A small gas valve is assembled through one open end. This part closes that end, backs one ball seat and carries the pipe connection. All positions are distances from the ball's centre along the flow axis.

- Valve body: M32 x 1.5 internal thread from 25 to 14 mm, chamber bore 30.5 mm beyond it, outside diameter 37 mm.
- Flat gasket 35 x 32 x 1 mm, its outer face at 26 mm.
- Ball: 29.5 mm sphere. Its seat, 24 mm across with a 16 mm bore, is backed at 13.5 mm.
- Pipe base with R1/2 taper thread: enters at 38.5 mm, up to 15 mm deep, with a plain nose 18 mm across and 1 mm long ahead of the thread.
- A 15 mm probe slides through with at least 0.5 mm all round.
- Gas at 16 bar, 24 on test, -40 to 200 °C; tightened by spanner.
- Quantity: 3,000 a year.

On test the gas pushes this cap off with at most 962 mm² x 2.4 MPa = 2.3 kN, taken over the gasket's outside diameter. Seven millimetres of M32 thread carry that easily.

It is investment cast in the casting grade of 316. The 37 mm flange beside a 27 mm hexagon would waste much of a bar, while the casting needs cutting only at threads, seat pocket, bore and sealing faces.

The flange is 2 mm thick and squeezes the gasket. A 3 mm relief behind the thread lets it screw fully home. The nose runs on to 10.5 mm from the centre, so that the seat sits in a pocket with 2.85 mm of wall around it.

The throat is 16 mm, which gives the probe its 0.5 mm all round. It begins 2 mm beyond the port's thread, so the pipe's nose stays clear at the deepest make-up.

The model, in CadQuery:

```python
"""Valve cap."""

import math

import cadquery as cq

PIPE_M = 20.955
CAP_M = 32
UNDERCUT, RELIEF = 2.3, 3  # run-out groove behind a thread of pitch 1.5
BAND_D = 37
JOINT_Z = -26
CAP_AF, CAP_FLANGE, CAP_HEX_Z, CAP_END, CAP_END_D = 27, 2, -36, -38.5, 25.5
BORE = 16
PORT_TAP = 15
PORT_CORE = 18.63
THROAT_Z = -21.5
SEAT_D = 24
SEAT_BACK = 13.5
CHAMBER_Z = 10.5
CAP_THREAD_L = 10


def section(*points):
    """Half section through (diameter, z) points, revolved about z."""
    half = cq.Workplane("XZ").polyline([(d / 2, z) for d, z in points]).close()
    return half.revolve(360, (0, 0, 0), (0, 1, 0))


def port(face):
    """The inside of a valve end: Rp1/2 port and seat pocket."""
    way = face / abs(face)
    steps = [(0, 0), (PIPE_M + 0.6, 0), (PIPE_M, 0.3), (PIPE_M, PORT_TAP), (PORT_CORE, PORT_TAP)]
    pocket = [(PORT_CORE, SEAT_BACK), (SEAT_D, SEAT_BACK), (SEAT_D, CHAMBER_Z + 0.4), (SEAT_D + 0.8, CHAMBER_Z), (0, CHAMBER_Z)]
    return section(*[(d, face - way * depth) for d, depth in steps], *[(d, way * z) for d, z in pocket])


flange, nose, thread_end = JOINT_Z - CAP_FLANGE, CAP_M - UNDERCUT, JOINT_Z + CAP_THREAD_L

hexagon = (
    cq.Workplane("XY", origin=(0, 0, CAP_END))
    .polygon(6, CAP_AF / math.cos(math.pi / 6))
    .extrude(flange - CAP_END)
    .intersect(section((0, CAP_END), (CAP_END_D - 2, CAP_END), (CAP_END_D, CAP_END + 1), (CAP_END_D, CAP_HEX_Z),
                       (CAP_AF - 0.4, CAP_HEX_Z), (CAP_AF + 5, CAP_HEX_Z + 1.5), (CAP_AF + 5, 0), (0, 0)))
)
body = section((0, flange), (BAND_D - 2, flange), (BAND_D, flange + 1), (BAND_D, JOINT_Z), (nose, JOINT_Z),
               (nose, JOINT_Z + RELIEF), (CAP_M, JOINT_Z + RELIEF), (CAP_M, thread_end - 1.15), (nose, thread_end),
               (nose, -CHAMBER_Z), (0, -CHAMBER_Z))
ring = (
    cq.Workplane("XY", origin=(0, 0, THROAT_Z))
    .circle(SEAT_D / 2)
    .circle(BORE / 2)
    .extrude(-SEAT_BACK - THROAT_Z)
)
cap = hexagon.union(body).cut(port(CAP_END)).union(ring)

result = cap
```
